- Holds a ladder step between two tube legs and draws the legs tight onto a sleeve.
- Datum: midway between the legs, along the pin's axis.
- Legs: 22.2 x 2 mm tube, inner faces 25.4 mm and outer crowns 47.6 mm either way. Holes are 8.9 mm.
- Between the legs: a steel sleeve, 9 mm bore, 50.8 mm long. It takes the bending.
- Front end: a countersunk M6 x 12 screw sits in a dimple, its head's top face 45.1 mm from the datum and its underside 41.4 mm. The screw must clamp the legs, not bottom on the pin.
- The rear end must be held against turning with an ordinary key.
- Load: 5.9 kN from the step, shared by the two inner leg walls.
- Salt water. 12,000 a year.

The job is shear at the two inner walls: 2,950 N over 59 mm2 is 50 MPa, which plain 316 carries easily at 8.7 mm diameter. The weak point would be a thread at one of those walls, so the tapped hole must stop short of it.

The shank is 88.5 mm long from the rear crown, so its tip lies 40.9 mm in front of the datum. That is 0.5 mm short of the screw head's underside, and tightening therefore pulls the legs onto the sleeve. The M6 thread is 10 mm deep and ends at 30.9 mm, in front of the wall at 25.4 to 27.4 mm. The screw still engages 7.8 mm.

At 12,000 a year cold heading pays. It forms the 14 x 4 mm pan head with a 5 mm hexagon socket, and the tapered tip, which finds its way through three walls and a sleeve into the front wall's hole. The other end is then drilled and tapped.

The part in CadQuery (millimetres):

```python
"""Pivot pin. A binding post with a tapered tip. It ends short of its screw's head, which seats in the dimple and draws the legs onto the sleeve.
The origin is under the pin's head, on the rear crown, 47.6 mm behind the brief's datum; the shank runs forward along -z."""

import math

import cadquery as cq

PIVOT_D = 8.7
PIVOT_L = 88.5
PIVOT_LEAD = 1.5
PAN_D, PAN_H, KEY, KEY_DEPTH = 14, 4, 5, 2.5  # the pivot pin's head
PIVOT_THREAD, PIVOT_CORE, PIVOT_TAP, PIVOT_DRILL, PIVOT_MOUTH = 6, 5, 10, 13, 6.4  # the thread ends inside the front leg, short of the wall that bears the pin


def pivot_pin_profile():
    rim, r = PAN_D / 2, PIVOT_D / 2
    return [(0, PAN_H), (rim - 1.5, PAN_H), (rim, PAN_H - 1.5), (rim, 0), (r, 0), (r, PIVOT_LEAD - PIVOT_L), (r - 0.6, -PIVOT_L), (0, -PIVOT_L)]


pin = (
    cq.Workplane("XZ")
    .polyline(pivot_pin_profile())
    .close()
    .revolve(360, (0, 0, 0), (0, 1, 0))
    .copyWorkplane(cq.Workplane("XY", origin=(0, 0, PAN_H)))
    .polygon(6, KEY / math.cos(math.pi / 6))
    .cutBlind(-KEY_DEPTH)
    .faces("<Z")
    .workplane(origin=(0, 0, 0))
    .cskHole(PIVOT_THREAD, PIVOT_MOUTH, 90, depth=PIVOT_TAP)
    .faces("<Z")
    .workplane(origin=(0, 0, 0))
    .hole(PIVOT_CORE, PIVOT_DRILL)
)

result = pin
```
